This plate closes the top of a walking robot's trunk and takes its load: 60 kg, or 700 N in a hard step. Measure from the centre of its top face, x to the side, y to the rear, in mm.

- The load stands on four hexagon posts, 13 across flats, with M6 studs 9 long, at (±40, ±40).
- Without a load, a guard hoop stands in the middle on a foot of 32 diameter. Its M10 bolt reaches 10 below the top face.
- The trunk's sides stand under it at x 47 to 57 on both flanks, with M5 threads at (±52, ±40). Nothing may stand proud there.
- Frames close the trunk at y ±59. Their M4 screws come in at x ±32, 5 below the top face, and reach 7 into the plate.

The battery underneath has its own case. Its 72 V socket stands on top of that at (0, 10), 48 below the top face, in the 60 by 84 opening of a shelf, whose rim can hold water. The robot works outdoors. We need ten a year.

Threads set the thickness, not strength. A 9 mm stud needs 10 mm of plate to be held fully without standing out below, and the hoop's M10 bolt uses the same 10 mm. The frames' M4 screws then enter the edge at mid-thickness.

Bending hardly counts, since the posts stand 12 mm from the side screws. Half of 700 N on that lever is 4.2 Nm. At the posts 106 mm of width remain beside the holes, which gives about 2.4 MPa. So 6061 is enough, milled and anodised.

The plate is 114 by 118 mm, flush with sides and frames. The M5 heads lie in counterbores 5.2 mm deep.

The plate has no windows. Four of 44 by 18 mm round the middle would save about 80 g at the robot's top, and leave the hoop's foot and all threads in full metal. But they would let snow fall on the battery, and melt water could stand round its 72 V socket, which nothing covers. When a load takes the hoop's place, an M10 set screw 10 long closes the hoop's thread, set with medium thread locker: it has nothing to tighten against, and would fall on the socket if it worked loose.

The model, in OpenSCAD:

```openscad
// Payload plate. z counts from the floor under the robot: the centre of the top face is at (0, 0, 1028).

$fn = 96;
eps = 0.01;

PLATE = 10;  // thickness of this plate and of the trunk's sides
TRUNK_W = 114;
TRUNK_D = 118;
TRUNK_TOP = 1028;
FRAME = 5;
SIDE_X = TRUNK_W / 2 - PLATE;

// M5 screws down into the trunk's sides
SIDE_TOP_SPOTS = [for (y = [-40, 40]) [SIDE_X + PLATE / 2, y]];
SIDE_TOP_GRIP = PLATE - 5.2;
M5_CLEARANCE = 5.5;
M5_COUNTERBORE = 9;

// M4 screws through the frames, into the front and rear edges
FRAME_TOP_X = [-32, 32];
FRAME_BOLT_LENGTH = 12;
M4 = 4;
M4_PITCH = 0.7;

AXLE_BOLT = 10;
PAYLOAD_HOLES = [for (x = [-40, 40], y = [-40, 40]) [x, y]];


// Down from z = 0, open at the top.
module hole(d, depth) {
    translate([0, 0, -depth])
        cylinder(d = d, h = depth + eps);
}

module through_hole(d) {
    hole(d, PLATE + eps);
}

// Through the plate, counterbored down to the grip.
module clearance_hole() {
    through_hole(M5_CLEARANCE);
    hole(M5_COUNTERBORE, PLATE - SIDE_TOP_GRIP);
}

// At the major diameter; tapped 1.5 pitches past the screw's tip and drilled 2 further.
module tapped_hole() {
    thread = ceil(2 * (FRAME_BOLT_LENGTH - FRAME + 1.5 * M4_PITCH)) / 2;
    hole(M4, thread);
    hole(M4 - M4_PITCH, thread + 2 * M4_PITCH);
}

module each_side() {
    for (turn = [0, 180])
        rotate([0, 0, turn])
            children();
}


difference() {
    // without windows: it keeps snow off the battery's socket
    translate([-TRUNK_W / 2, -TRUNK_D / 2, TRUNK_TOP - PLATE])
        cube([TRUNK_W, TRUNK_D, PLATE]);

    each_side()
        for (spot = SIDE_TOP_SPOTS)
            translate([spot[0], spot[1], TRUNK_TOP])
                clearance_hole();

    each_side()
        for (x = FRAME_TOP_X)
            translate([x, -TRUNK_D / 2, TRUNK_TOP - PLATE / 2])
                rotate([90, 0, 0])
                    tapped_hole();

    // a set screw closes it when the hoop is off
    translate([0, 0, TRUNK_TOP])
        through_hole(AXLE_BOLT);

    for (spot = PAYLOAD_HOLES)
        translate([spot[0], spot[1], TRUNK_TOP])
            through_hole(6);
}
```
